All supplies of a robot arm enter through one removable plate at the back of its base. Datum: the base's centre line (y = 0) and its mounting face (z = 0).
- Opening: y ±64, z 32 to 160. A foam gasket in a rebate 4.5 mm wide surrounds it.
- M4 threads in the base: y = ±72, at z = 34, 97 and 160.
- To be carried: a motor socket (hole 42, flange 50.8 square, M3 on 39.7 square), a data socket M16 × 1.5 with a 22 mm hexagon, an air inlet M12 × 1 with a 17 mm hexagon, and an M5 earth screw.
- Inside: a circuit board of 116 × 70, on M3 standoffs 106 × 60 apart. It goes in and out with the plate.
- Splashes of drink outside.
- Make 60 a year.

This is a flat plate with many holes, so it is laser-cut from 5 mm 6061-T6, then drilled and tapped. Five millimetres give the M16 × 1.5 socket just over three turns of thread and the small screws plenty. The aluminium stays bare, so that the earth screw makes contact.

At 158 × 150 mm the plate covers the gasket and reaches past the six screws, which lie outside the seal and can't leak into the box. Nine small threads do go right through inside the seal: four for the standoffs, four for the motor socket's screws and one for the earth screw. Set all nine with threadlocker, which fills the thread, or drink can creep in along them.

The board takes the upper part, centred at z = 121. It then passes the opening with 6 mm at each side and 4 mm at the top. The sockets stand in a row below it, at z = 56 to 58, with about 6 mm between the motor socket's flange and the data socket's hexagon. The earth screw sits just above that row.

The part in CadQuery (millimetres):

```python
"""Connector plate, drawn flat: x and y here are the base's y and z. The inner face is at z = 0, the outer one at z = -5."""

import cadquery as cq

CLEAR = {3: 3.4, 4: 4.5, 5: 5.5, 6: 6.6, 8: 9, 10: 11}
PANEL, PANEL_T = (-79, 79, 22, 172, 6), 5
PANEL_SOCKETS = ((8, 56, 16), (44, 56, 12))
MOTOR_SOCKET, SOCKET_FLANGE = (-36, 58, 42), (50.8, 39.7, 3)  # y, z, hole; side, screws and thickness of a MIL-DTL-5015 size 28 flange
PANEL_EARTH = (20, 82)
BOARD_Z = 121
BOARD_HOLES = (53, 30)


def square(half_u, half_v, about=(0, 0)):
    return [(about[0] + a * half_u, about[1] + b * half_v) for a in (-1, 1) for b in (-1, 1)]


PANEL_BOLTS = [(y, z) for y in (-72, 72) for z in (34, 97, 160)]
SOCKET_BOLTS = square(SOCKET_FLANGE[1] / 2, SOCKET_FLANGE[1] / 2, MOTOR_SOCKET[:2])
BOARD_POSTS = square(*BOARD_HOLES, (0, BOARD_Z))

u0, u1, v0, v1, radius = PANEL
plate = (
    cq.Workplane("XY")
    .center((u0 + u1) / 2, (v0 + v1) / 2)
    .rect(u1 - u0, v1 - v0)
    .extrude(-PANEL_T)
    .edges("|Z")
    .fillet(radius)
    .faces(">Z")
    .workplane(origin=(0, 0, 0))
    .pushPoints(PANEL_BOLTS)
    .hole(CLEAR[4])
    .pushPoints(BOARD_POSTS + SOCKET_BOLTS)
    .hole(3)
    .pushPoints([MOTOR_SOCKET[:2]])
    .hole(MOTOR_SOCKET[2])
)
for y, z, m in (*PANEL_SOCKETS, (*PANEL_EARTH, 5)):
    plate = plate.pushPoints([(y, z)]).hole(m)

result = plate
```
